On a robot's lifting platform a large gear turns about a vertical axis, and a camera must look up through its middle. Design what the gear turns on; 150 a year.

Datum: the platform's underside, z up. The platform is 12 thick, with a 66 bore and four M6 threads on an 84 circle, at 45° to x and y. The gear sits on two sealed bearings, 60 × 78 × 10, stacked and already pressed into it, and must run 2 clear of the platform's top. A 3 mm spacer and a DIN 471 circlip for 60 hold the bearings down. The gears push sideways with up to 1 kN at z = 25.

Camera and bracket fill a circle of 41. The bracket's foot is screwed on from below with two M4 at (41, ±6). A reducer hangs 74 from the axis. Indoors, light grease.

One turned sleeve can hold the bearings, centre itself in the platform and leave the camera's view open. It starts as C45 hollow bar, since most of its middle is air.

The bore is 46, which gives the camera 2.5 mm all round. The seat for the bearings is 60 h6. Their outer rings are pressed into the gear, so the inner ones must slide on. That leaves a wall of 7 mm, and the 1 kN acts only 13 mm above the platform, so bending is slight.

The 66 pilot runs on to z = 14. Its end is the bearings' shoulder, and keeps the gear 2 mm off the platform. The circlip's groove begins at 37: two bearings and the spacer above that shoulder.

Below is a flange of 100 × 8 with four holes for M6 and two M4 threads for the camera. It leaves 24 mm to the reducer. Pilot, seat, flange face and bore are cut in one chucking, so the gear runs true to the platform.

The part in build123d (millimetres):

```python
"""Hollow shaft. The origin is in the platform's underside. The gear's bearings slide on to an h6 seat."""

import math
from build123d import *

GEAR_BEARING = (60, 78, 10)
PLATFORM_Z = 314
SHAFT_BORE, SHAFT_PILOT, SHAFT_FLANGE_D, SHAFT_FLANGE_T, SHAFT_PCD, SHAFT_TOP = 46, 66, 100, 8, 84, 358
CLIP_SPACER = 3  # lifts the circlip clear of the central gear's lip, where it can be spread to 75.6
GEAR_BEARING_Z = 328
RACK_BRACKET_HOLES = ((41, 6), (41, -6))
CLEAR = {3: 3.4, 4: 4.5, 5: 5.5, 6: 6.6, 8: 9, 10: 11, 12: 12.5}
SLIP = 0.03
DOWN = (Align.CENTER, Align.CENTER, Align.MAX)


def polar(radius, angle):
    return radius * math.cos(math.radians(angle)), radius * math.sin(math.radians(angle))


def circle_of(pcd, count, start=0, centre=(0, 0)):
    return [(centre[0] + x, centre[1] + y) for x, y in (polar(pcd / 2, start + 360 * k / count) for k in range(count))]


SHAFT_HOLES = circle_of(SHAFT_PCD, 4, 45)


def revolved(*points, mode=Mode.ADD):
    """Revolves a section about z. Each point is (diameter, z) or (diameter, z, chamfer)."""
    with BuildSketch(Plane.XZ) as section:
        Polygon(*[(p[0] / 2, p[1]) for p in points], align=None)
        for d, z, size in (p for p in points if len(p) == 3):
            chamfer(section.vertices().sort_by_distance((d / 2, z, 0))[0], size)
    revolve(section.sketch, Axis.Z, mode=mode)


def hole(d, depth, lead_in=0):
    """A flat-bottomed hole down from each current location."""
    Cylinder(d / 2, depth, align=DOWN, mode=Mode.SUBTRACT)
    if lead_in:
        Cone(d / 2, d / 2 + lead_in, lead_in, align=DOWN, mode=Mode.SUBTRACT)


SHAFT_CLIP = (57, 2)
GROOVE_PLAY = 0.1
SHAFT_CLIP_Z = GEAR_BEARING_Z + 2 * GEAR_BEARING[2] + CLIP_SPACER

pilot, seat, (groove, wide) = SHAFT_PILOT - SLIP, GEAR_BEARING[0] - 0.01, SHAFT_CLIP
shoulder, clip, top = (z - PLATFORM_Z for z in (GEAR_BEARING_Z, SHAFT_CLIP_Z, SHAFT_TOP))
with BuildPart() as shaft:
    revolved((SHAFT_BORE, -SHAFT_FLANGE_T, 1), (SHAFT_FLANGE_D, -SHAFT_FLANGE_T, 0.5), (SHAFT_FLANGE_D, 0, 0.5), (pilot, 0), (pilot, shoulder, 0.5), (seat, shoulder),
             (seat, clip), (groove, clip), (groove, clip + wide + GROOVE_PLAY), (seat, clip + wide + GROOVE_PLAY), (seat, top, 1), (SHAFT_BORE, top, 1))
    with Locations(SHAFT_HOLES):
        Hole(CLEAR[6] / 2)
    with Locations(*RACK_BRACKET_HOLES):
        hole(4, SHAFT_FLANGE_T)

result = shaft.part
```
